The idler is the plain wheel that turns the track chain round at the end opposite the drive. Please design it for 120 a year.

The chain has 130 mm pitch. Its pins must wrap on a circle of 400.4 mm, so that both runs stay parallel. The two link rails have flat running faces 30 mm inside the pins, each from 19 to 53 mm off the wheel's middle plane. Between the rails, cross bushes of 32 mm diameter sit on the pins. The wheel has to keep the chain from walking off sideways.

It turns on two pressed-in bushes of 60 mm outside diameter. A face seal at each end needs a housing 90 mm across and 10 mm deep. The fixed end collars stand 128 mm apart and want 2 mm of gap each.

The springs behind the wheel load it with up to 69 kN, and once they are on their stop, the drive's full pull in both runs makes that 71 kN. It runs in mud and grit.

A flat link touches the tread at its middle, so the tread radius is √(200.19² − 65²) − 30 = 159.3 mm. A centre flange of 170 mm radius guides the chain. It is 32 mm wide at its foot, 3 mm clear of each rail, and stays 14 mm inside the cross bushes.

Rim, web and hub differ too much in width to cut from solid at this number, so I cast the wheel in ductile iron. The web is 24 mm thick with six 50 mm holes. Between two holes 54 mm of it remain. Even if one such bridge took all 71 kN, 54 × 24 mm² would see 55 MPa, and ductile iron yields at 220 MPa or more. The recesses beside the web taper by about 5 degrees, so the pattern draws.

The hub is 124 mm long, which leaves the 2 mm gaps. Tread, seal housings and bore are turned. The bushes share one straight 60 mm bore, ground so that they line up.

The part in FreeCAD (millimetres):

```python
"""Idler."""

import math
import FreeCAD as App
import Part
from FreeCAD import Vector

NEAR, FAR = -1, 1
SIDES = (NEAR, FAR)
PITCH = 130
TEETH = 19
PITCH_R = PITCH / 2 / math.sin(2 * math.pi / TEETH)
RAIL = 30
LINK_IN = 19
IDLER_R = round(PITCH_R * math.cos(2 * math.pi / TEETH) - RAIL, 1)
IDLER_FLANGE_R, IDLER_RIM_R, IDLER_HALF = 170, 140, 52
IDLER_HUB_R, IDLER_HUB_HALF, IDLER_WEB = 68, 62, 24
IDLER_HOLES = (6, 50, 104)  # count, diameter, radius
IDLER_JOURNAL = 50
WHEEL_BUSH_WALL = 5
SEAL_HOUSING = 20
SEAL_DEPTH = 10


def outline(points):
    """A face through corners (x, z) or (x, z, radius)."""
    runs = []
    for before, corner, after in zip(points[-1:] + points[:-1], points, points[1:] + points[:1]):
        at = Vector(corner[0], 0, corner[1])
        if len(corner) < 3:
            runs.append((at,))
            continue
        radius = corner[2]
        back = (Vector(before[0], 0, before[1]) - at).normalize()
        ahead = (Vector(after[0], 0, after[1]) - at).normalize()
        half = back.getAngle(ahead) / 2
        reach, crest = radius / math.tan(half), radius / math.sin(half) - radius
        runs.append((at + back * reach, at + (back + ahead).normalize() * crest, at + ahead * reach))
    edges = []
    for run, following in zip(runs, runs[1:] + runs[:1]):
        if len(run) == 3:
            edges.append(Part.Arc(*run).toShape())
        edges.append(Part.makeLine(run[-1], following[0]))
    return Part.Face(Part.Wire(edges))


def turned(section):
    """The solid that a half section of (radius, z) sweeps round Z."""
    return outline(section).revolve(Vector(0, 0, 0), Vector(0, 0, 1), 360)


def both_ends(half):
    """A profile from the middle out to +z, with its mirror image before it."""
    return [(p[0], -p[1], *p[2:]) for p in half[::-1]] + half


def hub_profile(journal, half):
    """The bore of a wheel from its middle outward: the seat of a bush, and the housing of a seal."""
    seat, housing, floor = journal / 2 + WHEEL_BUSH_WALL, journal / 2 + SEAL_HOUSING, half - SEAL_DEPTH
    return [(seat, floor - 0.5), (seat + 0.5, floor), (housing, floor), (housing, half - 1), (housing + 1, half)]


IDLER_TREAD = both_ends([(IDLER_FLANGE_R, LINK_IN - 8), (IDLER_R, LINK_IN - 3), (IDLER_R, IDLER_HALF - 3), (IDLER_R - 3, IDLER_HALF)])
IDLER_INSIDE = both_ends(hub_profile(IDLER_JOURNAL, IDLER_HUB_HALF))
IDLER_DISH = [(IDLER_RIM_R + 3, IDLER_HALF + 20), (IDLER_RIM_R - 2, IDLER_WEB / 2, 8), (IDLER_HUB_R + 2, IDLER_WEB / 2, 8), (IDLER_HUB_R - 3, IDLER_HALF + 20)]

count, diameter, radius = IDLER_HOLES
step = (IDLER_HUB_R + IDLER_RIM_R) / 2
part = turned([(step, -IDLER_HUB_HALF), (step, -IDLER_HALF), *IDLER_TREAD, (step, IDLER_HALF), (step, IDLER_HUB_HALF), *IDLER_INSIDE[::-1]])
for s in SIDES:
    part = part.cut(turned([(p[0], s * p[1], *p[2:]) for p in IDLER_DISH]))
for i in range(count):
    angle = 2 * math.pi * i / count
    base = Vector(radius * math.cos(angle), radius * math.sin(angle), -IDLER_HALF)
    part = part.cut(Part.makeCylinder(diameter / 2, 2 * IDLER_HALF, base))

result = part.removeSplitter()
Part.show(result)
```
